Design the part that gives a strain wave gear its oval shape. It turns inside a thin flexible ball bearing. The coupling's face is z = 0.

1. Bearing: 25.1 mm bore when round, from z = 0.7 to 6.8. Its inner race is 26.4 mm outside and its cage starts at 28 mm. It must be lifted 0.175 mm at two opposite places and drawn in as much between them, without being stretched by the shape.
2. Coupling lugs: along X, 3.985 mm wide, out to 21 mm diameter, 2 mm high. Turning play: 12 arc minutes at most.
3. A 16 mm hub passes through. The part must float 0.2 mm round it.
4. A 22 mm washer retains it at z = 6.8.
5. Torque 0.83 N m; thrust up to 77 N either way; up to 7,500 rpm.
6. Its cost must be kept low.
7. 4,000 a year.

The oval is made of four arcs whose total length equals a round seat's, so the shape itself doesn't stretch the race. The seat is 0.01 mm over the bearing's bore. That light press strains the race by 0.01 / 25.1, about 80 MPa.

I use tempered 42CrMo4. It is turned round, then the oval is milled to size with no later quench to distort it, which saves grinding. Only the pocket flanks are ground, to hold 0.015 mm of play on the lugs.

The long axis lies along the lugs. There the seat's radius is 12.73 mm and leaves 1.0 mm beyond the pocket ends; on the short axis it would be 0.7 mm. The pockets are 23.4 mm end to end, so their rounded corners stay clear when the lugs float 0.2 mm.

A 26.2 mm shoulder takes thrust toward the coupling and touches only the inner race; the press and retaining compound hold the race the other way. The bore is 16.4 mm.

The model, in FreeCAD:

```python
"""Cam. Long axis along X."""

import FreeCAD as App
import Part
from FreeCAD import Vector
from math import cos, hypot, radians, sin, sqrt

EDGE = 0.3  # usual edge break and lead-in
SMALL_EDGE = 0.2
CUP_TEETH, RING_TEETH = 200, 202
MODULE = 0.175
WAVE = MODULE * (RING_TEETH - CUP_TEETH) / 2  # the cam's lift on its long axis
WAVE_BORE, WAVE_OD, WAVE_W = 25.1, 33.9, 6.1
CAM_SEAT_D = WAVE_BORE + 0.01
OVAL_SHIFT = 2 * WAVE / (2 - sqrt(2))  # of each arc's centre from the axis
CAM_SHOULDER_D, CAM_SHOULDER_T = 26.2, 0.7
CAM_H = CAM_SHOULDER_T + WAVE_W
FLOAT = 0.2  # radial freedom of the cam on the hub
SLOT_W = 4
CAM_POCKET_L, CAM_POCKET_DEPTH, CAM_POCKET_R = 23.4, 2.2, 1.1
HUB_D = 16
FLOAT_BORE = HUB_D + 2 * FLOAT

Z_AXIS = Vector(0, 0, 1)


def polar(r, angle):
    return Vector(r * cos(radians(angle)), r * sin(radians(angle)), 0)


def chamfered(corners):
    """(diameter, z) points of a turned outline; a third number chamfers that corner."""
    points = []
    for k, (d, z, *size) in enumerate(corners):
        if not size:
            points.append((d, z))
            continue
        for d2, z2, *_ in (corners[k - 1], corners[(k + 1) % len(corners)]):
            share = size[0] / hypot((d2 - d) / 2, z2 - z)
            points.append((d + (d2 - d) * share, z + (z2 - z) * share))
    return points


def half_section(*corners):
    """Half the section of a turned piece, on XZ."""
    points = [Vector(d / 2, 0, z) for d, z in chamfered(corners)]
    return Part.Face(Part.makePolygon(points + points[:1]))


def oval_arcs():
    """The oval's four arcs: centre, radius beyond the round one, and the direction in which each starts."""
    return [(polar(way * OVAL_SHIFT, 90 * k), way * (WAVE - OVAL_SHIFT), 90 * k - 45) for k, way in enumerate((1, -1, 1, -1))]


def oval_ring(section):
    """A round ring's half section, carried round the oval."""
    parts = []
    for centre, more, start in oval_arcs():
        profile = section.translated(Vector(more, 0, 0)).rotated(Vector(0, 0, 0), Z_AXIS, start).translated(centre)
        parts.append(profile.revolve(centre, Z_AXIS, 90))
    return parts[0].multiFuse(parts[1:]).removeSplitter()


seat = CAM_SEAT_D
cam = half_section((FLOAT_BORE, 0, EDGE), (CAM_SHOULDER_D, 0, SMALL_EDGE), (CAM_SHOULDER_D, CAM_H),
                   (FLOAT_BORE, CAM_H, EDGE)).revolve(Vector(0, 0, 0), Z_AXIS, 360)
# The oval seat is finish milled in tempered steel, not ground
cam = cam.cut(oval_ring(half_section((seat, CAM_SHOULDER_T), (WAVE_OD, CAM_SHOULDER_T), (WAVE_OD, CAM_H),
                                     (seat - 2 * EDGE, CAM_H), (seat, CAM_H - EDGE))))
# Pockets for the coupling's lugs
pocket = Part.makeBox(CAM_POCKET_L, SLOT_W, CAM_POCKET_DEPTH, Vector(-CAM_POCKET_L / 2, -SLOT_W / 2, 0))
pocket = pocket.makeFillet(CAM_POCKET_R, [e for e in pocket.Edges if e.BoundBox.ZLength > CAM_POCKET_DEPTH / 2])
cam = cam.cut(pocket).removeSplitter()

result = cam
Part.show(result)
```
